Steel ballast is loaded through the tail of each skid of a model submarine, and a screw cap closes it. The piece wanted here joins that cap to the skid's printed fitting, at a rate of 20 a year. The fitting is 45 mm outside, with a socket 40.5 mm across and 12 mm deep and a 35.6 mm bore beyond; a 34.9 mm rod must pass. The cap is 52 mm across. From its rim inward it has a smooth bore of 44.2 mm for 2.65 mm, an M44 × 1.5 thread to 9 mm, and free depth to 11.5 mm. A kilogram of steel leans on the cap when the craft stands on its tail, up to 50 N in a knock. Fresh water, 3 m.

A thread and a seal groove need cut surfaces, which a printed fitting wouldn't give. I turn this piece from PVC, which bonds with epoxy and doesn't corrode.

A 40 mm spigot, 11.5 mm long, goes into the socket with 0.5 mm on the diameter for glue. The bore is 35.6 mm throughout, so the rod meets no step. The body is 48 mm across and 24 mm long; its end face gives the cap's rim something to seat on outside the seal bore.

Next to that face lies a groove 41 mm across and 2.65 mm wide. An O-ring 41 × 2 in it has 1.6 mm of room under the cap's bore, a 20% squeeze. The same groove is the run-out for the M44 × 1.5 thread, which saves a second relief. The thread ends 9 mm past the face, short of the cap's floor. Under the groove 2.7 mm of wall remains, ample for 50 N.

CAD program (CadQuery, mm):

```python
"""Skid sleeve."""

import cadquery as cq

LEAD = 0.5  # lead-in chamfer
PIPE_D = 40
SKID_BORE = 35.6
SKID_SOCKET = 12
SKID_SLEEVE_D, SKID_SLEEVE_LENGTH = 48, 24
SKID_THREAD = 44
SKID_THREAD_END = 9
SKID_RING = 41
SKID_GROOVE = 2.65

shoulder, tip = SKID_SLEEVE_LENGTH, SKID_SLEEVE_LENGTH + SKID_THREAD_END
bottom = 0.5 - SKID_SOCKET

sleeve = (
    cq.Workplane("XZ")
    .polyline([
        (SKID_BORE / 2, bottom),
        (PIPE_D / 2 - LEAD, bottom),
        (PIPE_D / 2, bottom + LEAD),
        (PIPE_D / 2, 0),
        (SKID_SLEEVE_D / 2 - LEAD, 0),
        (SKID_SLEEVE_D / 2, LEAD),
        (SKID_SLEEVE_D / 2, shoulder - 0.3),
        (SKID_SLEEVE_D / 2 - 0.3, shoulder),
        (SKID_RING / 2, shoulder),
        (SKID_RING / 2, shoulder + SKID_GROOVE),
        (SKID_THREAD / 2, shoulder + SKID_GROOVE),
        (SKID_THREAD / 2, tip - 1),
        (SKID_THREAD / 2 - 1, tip),
        (SKID_BORE / 2 + LEAD, tip),
        (SKID_BORE / 2, tip - LEAD),
    ])
    .close()
    .revolve(360, (0, 0, 0), (0, 1, 0))
)

result = sleeve
```
